We need the left side cover of a vacuum-coating cabinet. One person lifts it off without tools.

Heights are from the floor, the rest from the bay's centre line. The bay is 740 mm wide, from 175 to 1930 high, and the cover sits flush with its posts. Two upright 6 mm pins stand on the sill, 220 to either side and 12 behind the outer face; their collars carry the cover at 178. Stops near the top meet its back edge 20 behind the face. A bought latch needs a 30 × 72 hole centred at 1876.

A load lock and a hand must pass through: keep clear at least from 250 rearward to 275 forward, between 1125 and 1600 high. A push-on rubber edge goes round that opening and takes 2 mm a side.

Indoor use, 40 a year.

The cover has to be light and still stay flat over 1.7 m. I take 1.5 mm DC01, laser-cut, bent and powder coated; it comes to about 13 kg. Four edges bent back to 20 mm stiffen it, and the two upright ones land on the stops.

At 734 × 1749 mm it leaves 3 mm all round. The bends have a 2.5 mm inside radius, and the flanges stop 4.5 mm short of each corner, so neighbouring bends stay clear of each other.

Two 6.6 mm holes in the lower flange drop over the pins with 0.3 mm to spare all round. The cover can lean out on them and then lift away.

The opening is 550 × 498 mm, from 261 rearward to 289 forward and 1113 to 1611 high. With the rubber edge on, it still clears the space asked for. Its corners have a 32 mm radius, so the edging runs round in one piece.

The part in CadQuery (millimetres):

```python
"""Left panel."""

import cadquery as cq

DEPTH, HEIGHT, BASE_Z = 890, 1905, 100
POST = 75
FRONT_X, TOP_Z = DEPTH / 2, BASE_Z + HEIGHT
BAY_X, SILL_Z, LINTEL_Z = FRONT_X - POST, BASE_Z + POST, TOP_Z - POST
SKIN, GAP, PANEL_FLANGE, PANEL_R, CORNER_RELIEF = 1.5, 3, 20, 2.5, 0.5
PANEL_TOP = LINTEL_Z - GAP
PEG_SPAN, PEG_IN = 440, 12
CUTOUT, CUTOUT_R = (-261, 289, 1113, 1611), 32  # x from, to, y from, to
LATCH_Z = 1876
LATCH_HOLE = (30, 72)
BOTH = (-1, 1)


def folded(plane, u0, u1, start, end):
    """A sheet channel from u0 to u1 with both flanges down, extruded along the plane's normal."""
    outer = PANEL_R + SKIN
    return (
        cq.Workplane(plane)
        .workplane(offset=start)
        .moveTo(u0, -PANEL_FLANGE)
        .lineTo(u0, -outer)
        .tangentArcPoint((outer, outer))
        .lineTo(u1 - outer, 0)
        .tangentArcPoint((outer, -outer))
        .lineTo(u1, -PANEL_FLANGE)
        .lineTo(u1 - SKIN, -PANEL_FLANGE)
        .lineTo(u1 - SKIN, -outer)
        .tangentArcPoint((-PANEL_R, PANEL_R))
        .lineTo(u0 + outer, -SKIN)
        .tangentArcPoint((-PANEL_R, -PANEL_R))
        .lineTo(u0 + SKIN, -PANEL_FLANGE)
        .close()
        .extrude(end - start)
    )


def panel_tray(half, sill):
    """A lift-off panel with four flanges; its outer face is z = 0, y is the height from the floor and x runs forward."""
    x, low, bend = half - GAP, sill + GAP, SKIN + PANEL_R + CORNER_RELIEF
    sides = folded("XZ", -x, x, bend - PANEL_TOP, -low - bend)
    ends = folded("YZ", low, PANEL_TOP, bend - x, x - bend)
    pegs = (
        cq.Workplane("XZ", origin=(0, low, -PEG_IN))
        .pushPoints([(i * PEG_SPAN / 2, 0) for i in BOTH])
        .circle(6.6 / 2)
        .extrude(-SKIN)
    )
    latch = cq.Workplane("XY").center(0, LATCH_Z).rect(*LATCH_HOLE).extrude(-SKIN)
    return sides.union(ends).cut(pegs).cut(latch)


def make_left_panel():
    x0, x1, y0, y1 = CUTOUT
    cutout = (
        cq.Workplane("XY")
        .center((x0 + x1) / 2, (y0 + y1) / 2)
        .rect(x1 - x0, y1 - y0)
        .extrude(-SKIN)
        .edges("|Z")
        .fillet(CUTOUT_R)
    )
    return panel_tray(BAY_X, SILL_Z).cut(cutout)


result = make_left_panel()
```
